- Upper half of a small CO2 pressure regulator: clamps the diaphragm, guides the setting spring and carries the knob.
- Datum: spring axis, z = 0 at the regulator body's top face.
- Body: 32 mm square, centre at y −1.5; four M2.5 screws at (±13, ±11).
- Diaphragm: rubber, 29 mm across, 0.8 mm thick, to be squeezed to 0.6 mm and kept central; chamber below it 23 mm across.
- On the diaphragm: a washer 15 mm across, top at z 1.6, that may rise 0.6 mm and must then stop.
- Spring: 13 mm outside, standing on the washer, up to 49 N, always loaded.
- Knob: internal thread M20 x 1.5, three turns of travel; fully in, its foot must stop at z 4.8 and its roof is at z 20.
- The space over the diaphragm must stay at air pressure.
- Indoors, dry; 30,000 a year.

The spring pulls on the knob's thread for months, and any creep would shift the pressure. Zinc die casting holds its shape better than plastic here and costs less than turning the whole piece from bar. Only the neck is turned, threaded and cross-drilled afterwards, with a relief under the thread for the tool.

Four small feet, 0.6 mm high, stand on the body round the screws. They set the diaphragm's squeeze however hard the screws are driven. Their inner sides lie 14.7 mm from the axis, so they also centre the 14.5 mm radius of the rubber.

Inside, a shallow chamber ends in a ledge at z 2.2, where the washer stops after its 0.6 mm. Above it the bore is 13.5 mm, widening to 14.3 mm, and guides the spring without rubbing.

A shoulder at z 4.8 stops the knob. A 1.5 mm hole through the neck lets the chamber breathe at every setting. It sits so low that its bottom 0.5 mm lies below the shoulder's face and runs on as a groove to the shoulder's rim. A hole wholly above the shoulder would open only into the relief, and the knob's foot, which lies on the shoulder all round when fully in, would shut that off from the air. The groove keeps about 0.5 mm² open under the foot. Outside the neck it is cast, so that it guides the drill, and the hole is drilled before the relief is turned.

The part in CadQuery (millimetres):

```python
"""Bonnet. The regulator body's top face, z = 0 in the brief, is at z = 10 here (GAS_JOINT)."""

import math
import cadquery as cq

DRAFT = 1.5
GAS_S = 32
GAS_FRONT = -17.5
GAS_JOINT = 10
GAS_DECK = 14.2
GAS_SHOULDER = 14.8
GAS_TOP = 27
GAS_MIDDLE = GAS_FRONT + GAS_S / 2
CHAMBER_D = 23
DIAPHRAGM_T = 0.8
STROKE = 0.6
BONNET_Z = GAS_JOINT + 0.75 * DIAPHRAGM_T
SPRING_Z = BONNET_Z + 1
BONNET_SCREWS = [(x, y) for x in (-13, 13) for y in (-11, 11)]

BONNET = [(9, GAS_TOP), (10, GAS_TOP - 1), (10, GAS_SHOULDER + 3), (8.9, GAS_SHOULDER + 3), (8.9, GAS_SHOULDER), (12, GAS_SHOULDER)]  # M20 x 1.5
BONNET_BORE, BREATHER_D, BREATHER_Z = [(6.75, SPRING_Z + STROKE), (7.15, GAS_TOP)], 1.5, GAS_SHOULDER + 0.25

# square flange, drafted, with rounded corners
height = GAS_DECK - BONNET_Z
less = height * math.tan(math.radians(DRAFT))
foot = cq.Sketch().rect(GAS_S, GAS_S).vertices().fillet(1.5).reset()
deck = cq.Sketch().rect(GAS_S - 2 * less, GAS_S - 2 * less).vertices().fillet(1.5 - less).reset()
flange = (
    cq.Workplane("XY", origin=(0, GAS_MIDDLE, BONNET_Z))
    .placeSketch(foot, deck.moved(cq.Location(cq.Vector(0, 0, height))))
    .loft(ruled=True)
)

neck = (
    cq.Workplane("XZ")
    .polyline([(0, GAS_TOP), *BONNET, (12.6, GAS_DECK), (0, GAS_DECK)])
    .close()
    .revolve(360, (0, 0), (0, 1))
)

# diaphragm chamber and spring bore, the chamber's upper corner rounded
chamber = (
    cq.Workplane("XZ")
    .polyline([
        (0, BONNET_Z),
        (CHAMBER_D / 2 + 0.2, BONNET_Z),
        (CHAMBER_D / 2 - 0.2, SPRING_Z + STROKE),
        *BONNET_BORE,
        (0, GAS_TOP),
    ])
    .close()
    .revolve(360, (0, 0), (0, 1))
    .edges(cq.selectors.RadiusNthSelector(-2))
    .fillet(0.6)
)

# the feet centre the diaphragm and set its squeeze
screws = cq.Workplane("XY", origin=(0, 0, GAS_JOINT)).pushPoints(BONNET_SCREWS)
feet = screws.circle(4.6 / 2).extrude(BONNET_Z - GAS_JOINT, taper=-5)
screw_holes = (
    cq.Workplane("XY", origin=(0, 0, GAS_JOINT))
    .pushPoints(BONNET_SCREWS)
    .circle(3 / 2)
    .extrude(GAS_DECK - GAS_JOINT, taper=2)
)

# runs out through the shoulder's rim as a groove, which the knob's foot can't shut
breather = cq.Workplane("XZ", origin=(0, 0, BREATHER_Z)).circle(BREATHER_D / 2).extrude(-13)

result = flange.union(neck).cut(chamber).union(feet).cut(screw_holes).cut(breather)
```
